- Closes the battery well in the back of a handheld instrument. The user opens it to change three AAA cells, with a small screwdriver and a fingernail.
- Datum: X from the centre line, Y from the case's foot, Z rearward out of the case.
- Seat: a pocket 36 × 70.8 mm with 1.2 mm corners, Y 7.4 to 78.2, floor at Z 12.7. The case's outside is at Z 14.2.
- Cells reach Z 12.45 under it. Their springs press along Y, not on the door.
- At the upper end the pocket has two windows, 6.6 mm wide at X ±9. Beyond Y 78.2 the case wall's underside is at Z 11.4.
- At (0, 11.5) a brass M2 insert has its face at Z 11, in a 7.2 mm round recess. Screw: M2 × 6, head 4 mm across and 1.6 mm high.
- Must stay shut in a 1 m drop. 50,000 a year.

With no spring pushing it open, the door needs only one screw and something to hold the far end. It is injection moulded in ABS, 35.6 × 70.4 × 1.5 mm, which leaves 0.2 mm all round and sits flush.

Two tabs, 6 mm wide and 1.2 mm thick, drop through the windows and reach 1.5 mm under the case wall with 0.25 mm of play. Their tips are bevelled, so the door can be tilted in.

At the screw the plate alone is too thin to sink the head. A 6.8 mm boss goes down to the insert's face. It takes a recess 2 mm deep, so the head lies 0.4 mm below the surface, with 1.2 mm of plastic clamped under it.

A flush door gives nothing to pull on. Two notches 10 mm wide and 2 mm deep in the lower edge, bevelled underneath, let a nail get under it.

CAD program (CadQuery, mm):

```python
"""Battery door."""

import math
import cadquery as cq

WALL = 2
STEP = 0.8
HEAD_FACE = 14.2
CLEAR = 2.5
SCREW_HEAD = 4.8
HEAD_IN = HEAD_FACE - STEP - WALL
DOOR, DOOR_WIDTH, DOOR_ENDS, DOOR_TABS, DOOR_SCREW = 1.5, 35.6, (7.6, 78), (-9, 9), (0, 11.5)
DOOR_Z = HEAD_FACE - DOOR
TAB_REACH, TAB_THICKNESS = 1.7, 1.2
DOOR_LENGTH, DOOR_Y, DOOR_BOSS_Z, DOOR_SCREW_Z, TAB = DOOR_ENDS[1] - DOOR_ENDS[0], sum(DOOR_ENDS) / 2, DOOR_Z - 1.7, HEAD_FACE - 2, 6
TAB_PLAY = 0.25
NAIL_NOTCH, NAIL_NOTCHES, NAIL_BEVEL = (10, 2), (-9.5, 9.5), 0.7


def post(d, z0, z1, taper=0.5):
    """A drafted cylinder, d across at z0 and narrower toward z1."""
    return (
        cq.Workplane("XY", origin=(0, 0, z0))
        .circle(d / 2)
        .workplane(offset=z1 - z0)
        .circle(d / 2 - abs(z1 - z0) * math.tan(math.radians(taper)))
        .loft()
    )


def notch_section(z, grow):
    """The rounded outline of a nail notch at height z, grown all round."""
    return (
        cq.Sketch()
        .rect(NAIL_NOTCH[0] + 2 * grow, 2 * NAIL_NOTCH[1] + 2 * grow)
        .vertices()
        .fillet(1 + grow)
        .moved(cq.Location(cq.Vector(0, 0, z)))
    )


door = (
    cq.Workplane("XY", origin=(0, DOOR_Y, DOOR_Z))
    .placeSketch(cq.Sketch().rect(DOOR_WIDTH, DOOR_LENGTH).vertices().fillet(1))
    .extrude(DOOR, taper=1)
)

for x in DOOR_TABS:
    tab = (
        cq.Workplane("YZ", origin=(x, DOOR_ENDS[1], HEAD_IN - TAB_PLAY))
        .polyline([(-1.5, 1.7), (-1.5, -TAB_THICKNESS), (TAB_REACH, -TAB_THICKNESS), (TAB_REACH, -0.3), (1, 0), (0, 0), (0, 1.7)])
        .close()
        .extrude(TAB / 2, both=True)
    )
    door = door.union(tab)

door = (
    door.union(post(6.8, DOOR_Z + 0.5, DOOR_BOSS_Z).translate((*DOOR_SCREW, 0)))
    .copyWorkplane(cq.Workplane("XY", origin=(0, 0, HEAD_FACE)))
    .pushPoints([DOOR_SCREW])
    .cboreHole(CLEAR, SCREW_HEAD - 0.2, HEAD_FACE - DOOR_SCREW_Z)
)

for x in NAIL_NOTCHES:  # bevelled underneath, so that a nail gets under the edge
    notch = (
        cq.Workplane("XY", origin=(x, DOOR_ENDS[0], 0))
        .placeSketch(
            notch_section(DOOR_Z, NAIL_BEVEL),
            notch_section(DOOR_Z + NAIL_BEVEL, 0),
            notch_section(HEAD_FACE, 0.05),
        )
        .loft(ruled=True)
    )
    door = door.cut(notch)

result = door
```
